Two of these pins, 800 a year, line up the three layers of a toy bird's head while the glue sets, and back up the joint afterwards. Each passes right through a 37.5 mm hardwood core and into a blind hole 5 mm deep in the softwood plate on either side. The holes are drilled to suit the pin. The plates are only 8 mm thick, nothing may show outside, and a child may pull on a plate with 90 N.

Stock beech dowel, sawn to length, does this without further work. At 4 mm in diameter it is slim beside the 8 mm plates, and stiff enough to hold them in register under the clamps.

The holes add up to 37.5 + 2 × 5 = 47.5 mm. The dowel is 46 mm long, so it enters each plate by 4.25 mm and leaves 0.75 mm at each end for spare glue. A dowel of the full length could bottom and hold a plate off the core. The broad glued faces carry the 90 N pull; the dowels mainly stop the plates from sliding.

CAD program (FreeCAD, mm):

```python
"""Head dowel."""

import FreeCAD as App
import Part
from FreeCAD import Vector

DOWEL_D = 4
DOWEL_L = 46

upper = Part.makeCylinder(DOWEL_D / 2, DOWEL_L / 2)
lower = Part.makeCylinder(DOWEL_D / 2, DOWEL_L / 2, Vector(0, 0, -DOWEL_L / 2))
dowel = upper.fuse(lower)

result = dowel
Part.show(result)
```
